- Job: one of two catches that hold the hinged roller guard shut under a robot vacuum cleaner. The owner opens it weekly.
- Datum: the guard's underside for height; the rear face of the ledge for distance.
- Ledge to hook over: top 13 mm up, 12 mm wide.
- Guard: polycarbonate, 3 mm thick, with a slot 8.2 mm wide from 0.8 mm ahead of the ledge's face to 2.4 mm behind it. A rebate 1.4 mm deep in the underside runs from 1.8 mm ahead to the guard's rear edge, 4.1 mm behind, with 2 mm free beyond it. From 0.1 mm behind the ledge's face the underside slopes up, by 1 mm at that edge, which leaves the rebate 0.4 mm deep there. The latch stays in the guard for good.
- The hinge is 77 mm ahead.
- A firm pull on the guard must open both catches, at 30 N or less together. Pushing it shut must engage them.
- Dust and hair; the underside drags over rugs.
- 1,000,000 a year.

With no button to press, the hook itself must give way, so its underside is a 45 degree ramp. It overlaps the ledge by 0.6 mm.

The spring is an upright arm, 1.3 mm thick, 8 mm wide and about 10 mm long to the hook. Bending it by 0.6 mm strains its root by 1.5 x 1.3 x 0.6 / 10.2² = 1.1%. Polycarbonate stands that week after week if the root is rounded, and it welds to the guard, which is polycarbonate too. Sharp corners there would be notches, from which polycarbonate cracks, so each of the root's two corners has a radius of 0.6 mm; the shoulders beside the arm, 0.85 mm wide, have room for it. The arm needs about 6 N sideways; over the ramp, with friction, that makes some 11 N of pull a catch, or 21 N for both.

A longer slope on top leads the hook over the ledge when the guard is pushed shut.

The foot is welded into the rebate, flush with the underside, so that a rug finds no step. If it stayed flat for 2.2 mm more, it would stand 0.5 mm proud of the guard's slope. So its underside slopes up with the guard's, from 0.1 mm behind the ledge's face to 1 mm at the guard's rear edge. The foot ends there, 0.4 mm thick, because a longer one would jut out and catch the rug. The whole profile is one outline, moulded with the parting in its middle plane and no slides.

CAD program (build123d, mm):

```python
"""Latch. Its foot is welded into a rebate under the guard; its arm hooks over the deck's ledge and lets go over a ramp. x is forward, y up; the guard's underside lies at y = 3 and the ledge's rear face at x = -52.9."""

from build123d import *

SIDES = (1, -1)  # right, left
draft = 0.6
roller_pitch = 31.5
roller_y = (-2, -2 - roller_pitch)
vane_r = 15
arch_r = vane_r + 1
guard_z = (3, 6)
latch_foot = 1.4
latch_width = 8
latch_z = 16


def outline(*corners):
    """A closed outline through corners (x, y), or (x, y, radius) where it is rounded."""
    face = Face(Wire.make_polygon([corner[:2] for corner in corners]))
    for x, y, radius in (corner for corner in corners if len(corner) == 3 and corner[2]):
        face = face.fillet_2d(radius, [face.vertices().sort_by_distance((x, y, 0))[0]])
    return Sketch([face if face.normal_at().Z > 0 else -face])


def prism(plan, z0, z1):
    """Adds an outline extruded from z0 to z1. It narrows on its way by the draft."""
    way = Vector(0, 0, z1 - z0)
    for face in plan.faces():
        solid = Solid.extrude(face.moved(Pos(Z=z0)), way)
        walls = [side for side in solid.faces() if abs(side.normal_at().Z) < 1e-6]
        add(solid.draft(walls, Plane((0, 0, z0), z_dir=way), draft))


latch_slot_y, latch_ledge_y = (-55.2, -52.2), roller_y[1] - arch_r - 3.4

(back, front), (low, high), ledge = latch_slot_y, guard_z, latch_ledge_y
seat = low + latch_foot
# The arm's root is rounded; the foot slopes up with the guard's underside and ends at the guard's rear edge
root_r, edge = 0.6, ledge - 4.1
profile = outline((ledge - 0.1, low), (front + 1, low), (front + 1, seat), (front, seat), (front, high), (ledge - 0.15, high, root_r), (ledge - 0.15, latch_z - 0.2), (ledge + 0.6, latch_z + 0.55), (ledge + 0.6, latch_z + 0.9), (ledge - 0.5, latch_z + 3.3), (ledge - 1.45, latch_z + 3.3), (ledge - 1.45, high, root_r), (back, high), (back, seat), (edge, seat), (edge, low + 1))
with BuildPart() as latch:
    for side in SIDES:
        prism(profile, 0, side * latch_width / 2)

result = latch.part
```
